An eccentric sleeve that carries a worm shaft must turn through 60 degrees in its housing, yet never slide out; this piece keeps it in. The housing's flat end face is the datum. It has four M3 holes, 8 mm deep, on a 38 mm circle about the sleeve's axis. The sleeve's 31.97 mm body ends at that face, and a 29.4 mm neck goes on for 8.5 mm. Just beyond the neck, a steel ring with a 40 mm hub, set 2.5 mm off the sleeve's axis, turns with the sleeve and bears back toward the housing. The worm pushes with up to 630 N, outward through the sleeve's shoulder or inward through the ring. Oil and some coolant reach it. The yearly quantity is 1,500.

The piece is a thrust washer for both directions, so it is a plain turned ring in free-cutting steel, drilled and blackened. Its 29.5 mm bore passes the neck but catches the 31.97 mm shoulder. After the 0.5 mm chamfer about 72 mm2 of contact remains, which at 630 N is 9 MPa.

It is 9 mm thick, so its front face stands 0.5 mm beyond the neck and the ring bears on the flange, not on the sleeve. The screw heads lie in counterbores 6 mm wide and 4 mm deep. An M3 head is 3 mm high, so it stays 1 mm below the face over which the ring's hub turns.

Outward thrust loads the four screws with 158 N each, about 31 MPa in an M3 thread. The outer diameter of 46 mm leaves 1 mm of metal outside the counterbores.

The model, in OpenSCAD:

```openscad
// Sleeve flange.

$fn = 96;

EDGE = 0.5;
CLEAR_3 = 3.4;              // clearance hole
SCREWS = 4;                 // on the bolt circle
SCREW_TURN = 45;
NECK_D = 29.5;
FLANGE_D = 46;
FLANGE_T = 9;
FLANGE_PCD = 38;
FLANGE_SINK = [6, 4];       // diameter, depth
eps = 0.01;

module bolt_circle(d, turn = SCREW_TURN) {
    for (k = [0 : SCREWS - 1])
        rotate([0, 0, turn + k * 360 / SCREWS])
            translate([d / 2, 0, 0])
                children();
}

// Counterbored through hole, down from z = 0
module counterbore_hole(d, sink, depth) {
    translate([0, 0, -depth - eps])
        cylinder(d = d, h = depth + 2 * eps);
    translate([0, 0, -sink[1]])
        cylinder(d = sink[0], h = sink[1] + eps);
}

// The (radius, z) section of the turned piece
module section() {
    polygon([
        [NECK_D / 2, EDGE],
        [NECK_D / 2 + EDGE, 0],
        [FLANGE_D / 2 - EDGE, 0],
        [FLANGE_D / 2, EDGE],
        [FLANGE_D / 2, FLANGE_T - EDGE],
        [FLANGE_D / 2 - EDGE, FLANGE_T],
        [NECK_D / 2, FLANGE_T]
    ]);
}

module flange() {
    difference() {
        rotate_extrude() section();
        translate([0, 0, FLANGE_T])
            bolt_circle(FLANGE_PCD)
                counterbore_hole(CLEAR_3, FLANGE_SINK, FLANGE_T);
    }
}

flange();
```
